The front axle of our lifter is a square tube, 60 x 60 mm with a 6 mm wall and 12 mm outer corners. Each end has to be shut, and has to carry the wheel's stub on the tube's centre line.

The stub has a 32 mm spigot that goes through your part, sticks out about 6 mm behind it, and has a 42 mm collar that seats on the outer face. The wheel's middle is 67 mm from the tube's end, and in the worst case it carries 13 kN. The tyre's inner face is 20 mm from the tube's end.

Note that the finished axle is slid endways through a close guide, so nothing may stand outside the 60 mm square, weld included. 300 a year.

The guide rules out a plate as large as the tube, because its weld would stand proud. So the plate is 52 mm square. It still covers the 48 mm opening by 2 mm all round, and leaves a 4 mm step on the tube's end for a fillet that stays inside the outline. The 8 mm corners keep that step even.

The wheel bends this joint with 13 kN x 67 mm = 0.87 kN m. A 4 mm fillet round a 52 mm square with 8 mm corners takes it at about 96 MPa.

The plate is S355, 9.5 mm thick, laser-cut. That holds the spigot over a fair length and leaves 10 mm to the tyre. The hole is 32.3 mm: enough to slip the spigot in, while the collar on the flat face squares it. The stub can be welded on both faces before the plate closes the tube.

CAD program (FreeCAD, mm):

```python
"""Axle end. Shuts the beam, inside its outline, so that the fillet all round still passes the guide."""

import FreeCAD as App
import Part
from FreeCAD import Vector

T10 = 9.53
WELD_PLAY = 0.3
AXLE_SQ = 60
AXLE_WALL = 6
AXLE_END_SQ = 52
STUB_SPIGOT = 32


piece = Part.makeBox(AXLE_END_SQ, AXLE_END_SQ, T10, Vector(-AXLE_END_SQ / 2, -AXLE_END_SQ / 2, 0))
corners = [e for e in piece.Edges if e.BoundBox.ZLength > T10 / 2]
piece = piece.makeFillet(2 * AXLE_WALL - (AXLE_SQ - AXLE_END_SQ) / 2, corners)
piece = piece.cut(Part.makeCylinder((STUB_SPIGOT + WELD_PLAY) / 2, T10 + 2, Vector(0, 0, -1)))

result = piece
Part.show(result)
```
